Along each side of a delivery robot's base, a fixed strip closes the gap between a removable side board and the deck, and ties the base's end boards to the deck. The removable board ends 181.5 mm above the floor; the 6 mm deck lies from 230 to 236 mm. The end boards are 4 mm thick, with inner faces 290 mm in front of and behind the middle.

Staff lift the robot's tail by the rear end board. That takes about 160 N, so 80 N comes through each strip. The strip stands upright with its outer face 125 mm from the robot's middle plane, in dry indoor air. Ten are needed a year.

The strip has to hold two end boards square to the deck while glue sets, and then carry 80 N. I cut it by laser from 4 mm birch plywood and let tabs do the locating.

Three tabs, 40 mm long and 6 mm high, come up flush through the deck at the middle and 170 mm either side. At each end a 24 mm high tab passes through the 4 mm end board and finishes flush outside it. Its section is 24 × 4 = 96 mm², so 80 N shears it at only 0.8 MPa, and the load doesn't depend on a butt joint.

The body runs from 182 to 230 mm above the floor, leaving 0.5 mm over the removable board so that it comes off freely. Varnish keeps out the damp of cleaning cloths.

CAD program (CadQuery, mm):

```python
"""Base strip, drawn lying flat: x runs along the robot from its middle, y is the height above the floor, z the thickness."""

import cadquery as cq

HEM_Z = 230  # underside of the deck
PLY = 6
TAB = 40
BASE_Y = 290
BASE_T = 4
BASE_TABS = (-170, 0, 170)
END_TAB = 24
SIDE_TOP = 182
END_TAB_Z = (SIDE_TOP + HEM_Z) / 2

# the fixed top of a side; it ties the end boards to the deck
board = (
    cq.Workplane("XY")
    .moveTo(-BASE_Y, SIDE_TOP)
    .rect(2 * BASE_Y, HEM_Z - SIDE_TOP, centered=False)
    .extrude(BASE_T)
    .pushPoints([(y, HEM_Z) for y in BASE_TABS])
    .rect(TAB, 2 * PLY)
    .extrude(BASE_T)
    .pushPoints([(0, END_TAB_Z)])
    .rect(2 * (BASE_Y + BASE_T), END_TAB)
    .extrude(BASE_T)
)

result = board
```
